- Two upright strips, one behind each side of a cabinet's door opening, take the closed door's pressure.
- Datum: the opening's edge, its lower end, and the outer face of the 1.9 mm sheet wall. The opening is 894 mm high.
- Door: its rim ends 18 mm behind the outer face and should press 2 mm into a foam strip, 10 wide and 6 thick, that sticks to this part.
- Lock side: cams pull on the part's back, and reach to 6 mm from the edge. The locks stand 42 mm inside the edge, 31 across their nuts. A door switch, 18 x 52, is fixed to the back with its middle 12 mm inside the edge.
- Hinge side: nuts 7.9 across stand 2 mm out of the wall's back, 12.5 mm outside the edge, at heights 61, 447 and 833, each ±16.
- One piece should serve both sides: 200 a year.

Foam of 6 mm squeezed by 2 puts the front of the stop 18 + 6 - 2 = 22 mm behind the outer face. The wall itself is at the front, so the part has to step back: a Z, laser-cut from 1.9 mm DC01 and folded twice. It welds to the wall and is painted with it.

The first leg lies flat on the wall's back, reaching 26 mm outside the opening. The web runs back right beside the opening's edge, out of the door's way. The lip then reaches 22 mm into the opening. That carries the foam and the whole width of the switch, which ends 21 mm in, and gives the cams 16 mm to grip, yet stays clear of the locks.

Six 9.5 mm holes in the first leg let it lie flat over the hinge nuts. They are symmetrical about the middle of the 894 mm length, so the same piece turned end for end fits the other side, where they stay empty.

CAD program (CadQuery, mm):

```python
"""Door stop. A Z strip behind either side of the opening: the door presses on its front, the cams on its back. Its windows clear the hinges' nuts."""

import cadquery as cq

SHEET = 1.9
FOLD_R = 2
DOOR_X1 = 200
DOOR_Z0 = 304
DOOR_Z1 = 1198
DOOR_GAP = 3
DOOR_DEPTH = 18
DOOR_Z = (DOOR_Z0 + DOOR_Z1) / 2
HINGE_PITCH = 386
HINGE_HOLES = (14, 16)
HINGE_X = DOOR_X1 - DOOR_GAP / 2
DOOR_SEAL, DOOR_SQUEEZE, DOOR_STOP_LIP = 6, 2, 22

AT_HINGES = [DOOR_Z + k * HINGE_PITCH for k in (-1, 0, 1)]
DOOR_H = DOOR_Z1 - DOOR_Z0
STOP_Y = DOOR_DEPTH + DOOR_SEAL - DOOR_SQUEEZE  # the lip of the door stop, behind the outer face

WEB_X0, WEB_X1 = -1 - SHEET / 2, -1 + SHEET / 2

stop = (
    cq.Workplane("XY")
    .polyline([
        (-26, SHEET),
        (WEB_X1, SHEET),
        (WEB_X1, STOP_Y),
        (DOOR_STOP_LIP, STOP_Y),
        (DOOR_STOP_LIP, STOP_Y + SHEET),
        (WEB_X0, STOP_Y + SHEET),
        (WEB_X0, 2 * SHEET),
        (-26, 2 * SHEET),
    ])
    .close()
    .extrude(DOOR_H)
)

# the folds, inside and outside
for x, y, r in [
    (WEB_X0, 2 * SHEET, FOLD_R),
    (WEB_X1, SHEET, FOLD_R + SHEET),
    (WEB_X1, STOP_Y, FOLD_R),
    (WEB_X0, STOP_Y + SHEET, FOLD_R + SHEET),
]:
    stop = stop.edges(cq.selectors.NearestToPointSelector((x, y, DOOR_H / 2))).fillet(r)

windows = (
    cq.Workplane("XZ", origin=(0, SHEET, 0))
    .pushPoints([
        (DOOR_X1 - HINGE_X - HINGE_HOLES[0], z - DOOR_Z0 + dz)
        for z in AT_HINGES
        for dz in (-HINGE_HOLES[1], HINGE_HOLES[1])
    ])
    .circle(9.5 / 2)
    .extrude(-SHEET)
)

result = stop.cut(windows)
```
